A 15,000 rpm bench centrifuge rotor needs a cover that keeps spills in. A central knob draws it down; the cover itself must not turn. Heights are from the rotor's base.

It centres in the body's cone, 30 degrees from the axis, 141.8 mm across at 36.2 and ending at 37.5, in a ledge 146 mm across. A 138 x 2 O-ring there, on a floor at 34.85, needs 0.35 squeeze. Inside, a 136 mm rim rises to 40 and tube caps reach height 44 and radius 64.

The knob's 40 mm stem carries a 2 mm O-ring in a 36.8 mm groove, centred at 54.1, to be squeezed by 0.3. Its 47 mm washer presses at 56 with up to 500 N; a 44 mm ring, its top at 51.85, lifts the cover off. The knob's grip, 57 mm across, has its underside at 57 and must turn clear of the cover.

Nothing may pass height 75. Autoclave: 121 °C.

A free ring of aluminium at 72 mm radius carries about 35 MPa at this speed, so 6061-T6 is strong enough and cheaper than a high-strength alloy. The lid is turned from bar. Cone, seal face and hole are cut in one chucking so that they run true to each other, and it is anodised.

The skirt is 144 mm outside and 137 mm inside, which clears the rim by 0.5 mm. Only its cone bears on the body. Its flat foot, at 36.5, squeezes the O-ring by 0.35 mm, and spin presses the cone outward against its seat.

The roof is 3.5 mm thick under the washer and 5 mm further out. Its ceiling at 52.5 leaves the lifting ring 0.65 mm of play and clears the caps by about 8.5 mm. The 40.2 mm hole gives the stem's seal its squeeze, and a lead-in from 41.1 mm lets that seal enter without being cut.

The part in CadQuery (millimetres):

```python
"""Lid."""

from math import radians, tan
import cadquery as cq

LEDGE_Z = 37.5
BREAK = 0.4
SEAT_Z, SEAT_ANGLE = 36.2, 30  # the lid's cone lies inside the ledge's lip, so spin spreads it into its seat
RIM_SEAL_D = 138
RIM_CORD = 2
SEAL_GRIP = 0.2
LID_D, LID_H, LID_R = 144, 20, 8  # its height counts from the ledge
DISH_D, DISH_FLOOR_D, DISH_DEPTH = 81, 74, 1.5  # the sloped ring round the knob, whose flat takes the slip washer
LID_T, SKIRT_BORE, LID_INNER_R, SKIRT_GAP = 3.5, 137, 4, 0.3  # only the cone bears
LID_HOLE, LID_MOUTH, LID_LEAD = 40.2, 41.1, 1  # with a lead-in for the knob seal
SEAT_SLOPE = tan(radians(SEAT_ANGLE))
CHANNEL_D = RIM_SEAL_D + 2 * RIM_CORD - SEAL_GRIP
SKIRT_Z = SEAT_Z + SKIRT_GAP
LID_CONE_Z = SEAT_Z + (LID_D - CHANNEL_D) / 2 / SEAT_SLOPE
LID_TOP = LEDGE_Z + LID_H
DISH_Z = LID_TOP - DISH_DEPTH
CEILING_Z = DISH_Z - LID_T


def on_seat(z):
    return CHANNEL_D / 2 + (z - SEAT_Z) * SEAT_SLOPE, z


LID_OUTSIDE = [(*on_seat(SKIRT_Z), BREAK), on_seat(LID_CONE_Z), (LID_D / 2, LID_TOP, LID_R)]
LID_DISH = [(DISH_D / 2, LID_TOP), (DISH_FLOOR_D / 2, DISH_Z), (LID_MOUTH / 2, DISH_Z, BREAK), (LID_HOLE / 2, DISH_Z - LID_LEAD)]
LID_INSIDE = [(SKIRT_BORE / 2, SKIRT_Z, -BREAK), (SKIRT_BORE / 2, CEILING_Z, LID_INNER_R), (LID_HOLE / 2, CEILING_Z, -0.3)]


def half_section(corners):
    """The sketch that a turned piece is revolved from."""
    points = [corner[:2] for corner in corners]
    section = cq.Sketch().polygon(points + points[:1])
    for r, z, size in (corner for corner in corners if len(corner) == 3):
        section.reset().vertices(cq.selectors.NearestToPointSelector((r, z, 0)))
        if size > 0:
            section.fillet(size)
        else:
            section.chamfer(-size)
    return section.reset()


result = (
    cq.Workplane("XZ")
    .placeSketch(half_section(LID_OUTSIDE + LID_DISH + LID_INSIDE[::-1]))
    .revolve(360, (0, 0, 0), (0, 1, 0))
)
```
